Design the pivot pin that joins thigh and shin at a walking robot's knee. There are six legs and one robot a year.

Take the thigh's side face as zero. On one side of it is the thigh's end fitting, in aluminium, with a blind bore of 6 mm, 9 mm deep and vented. The pin must stay in it without turning. On the other side is the knee block with a PTFE-lined bush, whose bore is 6.02 mm. Flange and block together take up 11 mm. The block turns on the pin and must be held on, yet come off for repair without drawing the pin. Beyond the block there is room for about 3 mm.

The pin stands out from one side only, so the leg's load bends it. Reckon with 4 N m in walking and 11 N m when a foot catches.

A pin held at one end is worst off at the mouth of its seat. There 11 N m on a section modulus of 21 mm³ makes about 520 MPa, which calls for a hardened steel. I choose 420 stainless, turned, hardened and ground; the hard surface also suits the lined bush.

One pin has two diameters. In the seat it is 6.03 mm and holds by the press fit. In the bush it is 5.98 mm, which leaves 0.04 mm to run. The change lies 0.3 mm inside the seat, so the thicker part can't rub on the bush.

A groove 0.75 mm wide and 4 mm in diameter takes an E-clip, which comes off without disturbing the press fit. It starts 11.3 mm from the face and so gives the block 0.3 mm of end float. It also lies beyond the bush, where the pin no longer bends. A 1 mm land holds the clip.

CAD program (build123d, mm):

```python
"""Plain pin."""

import math
from collections import namedtuple
from build123d import *

THREAD_PITCH = {2: 0.4, 3: 0.5, 4: 0.7, 5: 0.8, 6: 1.0}
DRILL_POINT = 118
REAM_STOCK, REAM_ROOM = 0.2, 0.6  # on the diameter; under the reamer's end
LEAD = 0.4  # lead-in of seats and spigots
PIN_PRESS = 0.03
JOURNAL_F7 = 0.02
Eye = namedtuple("Eye", "ball shank thick wide")
LEG_EYE = Eye(16, 9, 10, 12)
EYE_T = LEG_EYE.thick
PIVOT_D, SEAT_LEAD, END_FLOAT = 6, 0.3, 0.3  # hardened pins, pressed home in blind seats
PIN_SEAT = 9
BUSH_FLANGE = 1
CLIP_GROOVE_D = 4
GROOVE_W = 0.75
PIN_LAND = 1
STUB_D = 4
STUB_L = 6
PIVOT_L = BUSH_FLANGE + EYE_T
JOURNAL_D = PIVOT_D - JOURNAL_F7
Pin = namedtuple("Pin", "name seat grip keyed")
PLAIN_PIN = Pin("Plain pin", PIN_SEAT, PIVOT_L, False)


def pilot(bore):
    """Diameter and depth of the drill that goes first."""
    if bore.kind == "tap":
        return bore.d - THREAD_PITCH[bore.d], bore.depth + 2 * THREAD_PITCH[bore.d]
    if bore.kind == "ream":
        return round(bore.d - REAM_STOCK, 1), bore.depth + REAM_ROOM
    return bore.d, bore.depth


def drill(bores):
    """Cuts holes into the piece that is being built, each with its lead-in and its drill's point."""
    for bore in bores:
        (core, deep), r = pilot(bore), bore.d / 2
        point = 0 if bore.kind in ("flat", "bore", "sink") else core / 2 / math.tan(math.radians(DRILL_POINT / 2))
        corners = [(0, -0.2), (r + bore.lead, -0.2), (r + bore.lead, 0), (r, bore.lead), (r, bore.depth), (core / 2, bore.depth), (core / 2, deep),
                   (0, deep + point)]
        outline = Wire.make_polygon([(x, 0, z) for x, z in dict.fromkeys(corners)])
        add(Plane(bore.at, z_dir=bore.along) * Solid.revolve(Face(outline), 360, Axis.Z), mode=Mode.SUBTRACT)


def half_section(*corners, rounded=()):
    """Half of a turned piece's section, from corners (radius, z); rounded: (corner, radius) pairs."""
    with BuildSketch(Plane.XZ) as section:
        Polygon(*corners, align=None)
        for corner, radius in rounded:
            fillet(section.vertices().sort_by_distance(corner)[0], radius)
    return section.sketch


def grooved_end(r, root, face, keyed):
    """The corners of a pin's or shaft's end beyond that face: the groove for its clip, a land and, if keyed, the D shaft."""
    groove, end, stub = face + GROOVE_W, face + GROOVE_W + PIN_LAND, STUB_D / 2
    tip = [(stub, end), (stub, end + STUB_L - 0.3), (stub - 0.3, end + STUB_L), (0, end + STUB_L)] if keyed else [(0, end)]
    return [(r, face), (root, face), (root, groove), (r, groove), (r, end - LEAD), (r - LEAD, end), *tip]


def pin_section(pin):
    """The seat's mouth is z = 0. The pin is ground to its press fit below it, and to f7 for its bushes above it."""
    r, tight = PIVOT_D / 2, (PIVOT_D + PIN_PRESS) / 2
    return half_section((0, -pin.seat), (r - 0.3, -pin.seat), (tight, 0.6 - pin.seat), (tight, -SEAT_LEAD), (JOURNAL_D / 2, -SEAT_LEAD),
                        *grooved_end(JOURNAL_D / 2, CLIP_GROOVE_D / 2, pin.grip + END_FLOAT, pin.keyed))


section = pin_section(PLAIN_PIN)
bores = ()

with BuildPart() as part:
    revolve(section, Axis.Z)
    drill(bores)

result = part.part
```
